Background: the tool axis of a robot wrist is driven by a bevel gear, which turns the wave generator of a strain wave reducer. One short shaft carries both.

All distances in mm from the apex of the bevel gears:
1. Mitre gear with 10 bore, hub 12.5 to 27, 3 mm keyway and M4 set screw.
2. Two ball bearings 15 × 28 × 7 side by side, 27 to 41. The shoulder behind their outer rings has a bore of 25.
3. Wave generator with 9 bore and 3 mm keyway, hub 42.5 to 54.7. It goes on last, from the free end, and must come off again.
4. 300 shafts a year.
5. Peak torque 2 N m, reversing, at up to 5,200 rpm, in grease.
6. Neither gear nor generator may shift along the axis.

A collar does the locating. It is 19 mm across and fills the 1.5 mm between the bearings and the generator's hub. It bears on the inner ring only, and clears the 25 mm shoulder by 3 mm all round. The mitre gear closes the bearings against it from the other side. For this the 15 mm seat begins at 27.5 and is 13.5 mm long, 0.5 mm shorter than the two bearings. Each of these may be 0.12 mm narrower: with a seat from 27 the gear would then stop on the shaft's step and leave up to 0.24 mm of end play, which point 6 forbids. From 27.5 the step stays at least 0.26 mm clear of the gear, which meets the inner ring first.

The generator is drawn against the same collar by an M3 screw with a washer, in the shaft's end. The shaft stops at 54.5, 0.2 mm short of the hub, so that the washer clamps the hub and not the shaft.

The weakest place is the 9 mm end, with a keyseat 1.8 deep and the M3 thread in its middle. Taking a 7.2 mm core with a 3 mm hole, 2 N m gives about 28 MPa, which is little for toughened 42CrMo4.

The shaft is turned from bar and tapped. Both keyseats are 10 mm long and on one side, for a single milling set-up.

The model, in CadQuery:

```python
"""Twist shaft."""

import math
import cadquery as cq

PITCH = 0.5
TAP_DRILL = 2.5
DRILL_POINT = 140
LEAD_IN = 0.5
CUP_SHAFT = 9
CUP_HUB = 12.2
CUP_SEAT_Z = -54.7
SMALL_BEARING = (15, 28, 7)
MITRE_BORE = 10
MITRE_FRONT = 12
MITRE_BACK = 27


def tapped(z, m, thread):
    r, drill, depth = m / 2, TAP_DRILL / 2, thread + 2 * PITCH
    tip = depth + drill / math.tan(math.radians(DRILL_POINT / 2))
    return (
        cq.Workplane("XZ", origin=(0, 0, z))
        .polyline([(0, 0), (r, 0), (r, -thread), (drill, -thread), (drill, -depth), (0, -tip)])
        .close()
        .revolve(360, (0, 0, 0), (0, 1, 0))
    )


def keyseat(shaft, width, start, end):
    """For a DIN 6885 key, on the +x side of a shaft."""
    floor = shaft / 2 - 0.6 * width
    return (
        cq.Workplane("YZ", origin=(floor, 0, (start + end) / 2))
        .slot2D(end - start, width, 90)
        .extrude(width)
    )


MITRE_KEY = keyseat(MITRE_BORE, 3, 15, 25)

BORE_R = SMALL_BEARING[0] / 2
RACE_W = SMALL_BEARING[2]
RACES_END = MITRE_BACK + 2 * RACE_W
SEAT_START = MITRE_BACK + 0.5  # the gear meets the inner ring before this step, even if both bearings are 0.12 narrow
GENERATOR_Z = -CUP_SEAT_Z - CUP_HUB, -CUP_SEAT_Z - 0.2
GENERATOR_KEY = keyseat(CUP_SHAFT, 3, GENERATOR_Z[0] + 1, GENERATOR_Z[0] + 11)
GENERATOR_THREAD = tapped(GENERATOR_Z[1], 3, 8)

shaft = (
    cq.Workplane("XY", origin=(0, 0, SEAT_START))
    .circle(BORE_R)
    .extrude(RACES_END - SEAT_START)
    .faces("<Z")
    .edges()
    .chamfer(LEAD_IN)
    .faces("<Z")
    .workplane()
    .circle(MITRE_BORE / 2 - 0.005)
    .extrude(SEAT_START - MITRE_FRONT)
    .faces(">Z")
    .workplane()
    .circle(9.5)
    .extrude(GENERATOR_Z[0] - RACES_END)
    .faces(">Z")
    .workplane()
    .circle(CUP_SHAFT / 2 - 0.005)
    .extrude(GENERATOR_Z[1] - GENERATOR_Z[0])
    .faces("<Z or >Z")
    .edges()
    .chamfer(LEAD_IN)
)

result = shaft.cut(MITRE_KEY).cut(GENERATOR_KEY).cut(GENERATOR_THREAD)
```
